- Divides a small engine's muffler into a front and a back chamber, so that the gas must pass through it.
- Datum: the tail pipe's axis; x to the right and z up, seen from the front.
- It sits between the flat flanges of two pressed shells. These reach from x = −56 to 50 and from z = −65 to 129, with corners of 24 radius and a bevel at the upper right.
- The tail pipe, 22.2 outside and 19.8 inside, starts in the back chamber and passes forward through the baffle.
- Exhaust gas enters the front chamber from the right at z = 76, through a pipe of 21.6 bore that ends at x = 16.
- The openings must not throttle the engine.
- About 400 °C, pulsing gas, condensate when cold.
- 30,000 a year.

A flat plate is enough, because the shells' flanges hold it all round. It takes their full outline, so that one edge weld joins three layers and seals both chambers.

DC01 0.91 thick is blanked and pierced in one stroke.

The gas passes sixteen holes of 6, in a square of four by four at 12 pitch. Together they open 452 mm², more than the inlet pipe's 366 mm² and the tail pipe's 309 mm², so the baffle is not the narrowest place. Many small holes break up the pulses better than one large one.

The field lies at the upper left, from x = −36 to 0 and z = 63 to 99. The gas leaves its pipe flowing along the plate, so it has to turn to reach the holes, then run down the back chamber to the tail pipe. The pipe's own hole is 22.5. At 22.2, the same as the pipe, it would leave no play, and a pipe slightly over size wouldn't enter. The gap round the pipe is about 10 mm², so little gas slips past.

CAD program (FreeCAD, mm):

```python
"""Muffler baffle, in the whole machine's coordinates: the tail pipe's axis is at x = -184, z = 227, and y points to the back."""

import FreeCAD as App
import Part
from FreeCAD import Vector
import math

GA20 = 0.91
MUFFLER_OUTLINE = [(-234, 168, 18), (-140, 168, 18), (-140, 318, 18), (-165, 350, 18), (-234, 350, 18)]
MUFFLER_FRONT = -186
MUFFLER_SEAM = -118
MUFFLER_BACK = -97
TAIL_AT = (-184, 227)
TAIL_HOLE = 22.5  # the tail pipe, 22.225 outside, slides through


def corners(outline, y):
    """Each corner with its radius and the ways in and out."""
    points = [Vector(x, y, z) for x, z, r in outline]
    for k, p in enumerate(points):
        way_in = (p - points[k - 1]).normalize()
        way_out = (points[(k + 1) % len(points)] - p).normalize()
        yield p, outline[k][2], way_in, way_out


def sketch(outline, y, inset=0):
    """The face inside a counterclockwise outline with rounded corners, moved in by inset."""
    runs = []
    for p, r, way_in, way_out in corners(outline, y):
        half = way_in.getAngle(way_out) / 2
        inward = (way_out - way_in).normalize()
        center = p + inward * (r / math.cos(half))
        radius = r - inset
        runs.append((
            center + Vector(way_in.z, 0, -way_in.x) * radius,
            center - inward * radius,
            center + Vector(way_out.z, 0, -way_out.x) * radius,
        ))
    edges = []
    for run, following in zip(runs, [*runs[1:], runs[0]]):
        edges.append(Part.Arc(*run).toShape())
        edges.append(Part.LineSegment(run[-1], following[0]).toShape())
    return Part.Face(Part.Wire(edges))


def drill(d, a, b, at):
    """Round cutters along Y from a to b."""
    return [Part.makeCylinder(d / 2, b - a, Vector(x, a, z), Vector(0, 1, 0)) for x, z in at]


part = sketch(MUFFLER_OUTLINE, MUFFLER_SEAM, -6).extrude(Vector(0, GA20, 0))
holes = drill(TAIL_HOLE, MUFFLER_FRONT, MUFFLER_BACK, [TAIL_AT])
holes += drill(6, MUFFLER_FRONT, MUFFLER_BACK, [(-220 + 12 * i, 290 + 12 * j) for i in range(4) for j in range(4)])

result = part.cut(Part.makeCompound(holes))
Part.show(result)
```
